Two small sensors look down from the tail of a drone to guide its landing: a camera and a laser rangefinder. They need a common mount that goes in and out of the bay with both attached.

Measure from the centre of four hull bosses, which have M3 threads at x ±31, y ±9 mm. The camera's axis is at x 10 and the rangefinder's at x -10. Each body is 19 x 26 mm, stands on top of the mount and has M2 threads at y ±10 from its own axis. The lenses stick out 6 mm below the bodies, within a 12 mm circle.

A bulkhead stands at y -16. The bay is open underneath, so salt spray gets in. The sensors weigh 22 g together and must keep their aim. 50 a year.

Both sensors stand on one level and look the same way, so a flat plate keeps them parallel without any adjustment. It is 2 mm 5052-H32, laser-cut, deburred and anodised for the spray.

The outline is 72 x 28 mm with 4 mm corners. That leaves 5 mm from the hull screws' centres to the edges and 2 mm to the bulkhead. Each sensor looks through a 13 mm hole, which clears the 12 mm lens circle by 0.5 mm all round. There are 7 mm of metal between the two holes.

The M2 screws come from below through 2.4 mm holes, so the sensors are fitted on the bench. The plate then goes into the bay as a unit and is held by four M3 screws from above.

CAD program (build123d, mm):

```python
"""Sensor bracket."""

from build123d import *

SHEET = 2
CLEAR = {2: 2.4, 3: 3.4, 4: 4.5, 6: 6.6}
BAY_BOSSES = [(x, y) for x in (-31, 31) for y in (-9, 9)]
SENSOR_X = 10
SENSOR_SCREWS = [(0, -10), (0, 10)]
CUT = Mode.SUBTRACT


def bosses(points, d, low, high, plane=Plane.XY, mode=Mode.ADD):
    with BuildSketch(plane.offset(low)) as sketch:
        with Locations(*points):
            Circle(d / 2)
    extrude(sketch.sketch, high - low, dir=plane.z_dir, mode=mode)


def holes(points, d, low, high, plane=Plane.XY):
    bosses(points, d, low, high, plane, CUT)


def slab(width, depth, low, high, at=((0, 0),), r=0, plane=Plane.XY, mode=Mode.ADD):
    with BuildSketch(plane.offset(low)) as sketch:
        with Locations(*at):
            RectangleRounded(width, depth, r) if r else Rectangle(width, depth)
    extrude(sketch.sketch, high - low, dir=plane.z_dir, mode=mode)


with BuildPart() as bracket:
    slab(72, 28, 0, SHEET, r=4)
    holes(BAY_BOSSES, CLEAR[3], 0, SHEET)
    for x in (-SENSOR_X, SENSOR_X):
        holes([(x, 0)], 13, 0, SHEET)
        holes([(x, y) for _, y in SENSOR_SCREWS], CLEAR[2], 0, SHEET)

result = bracket.part
```
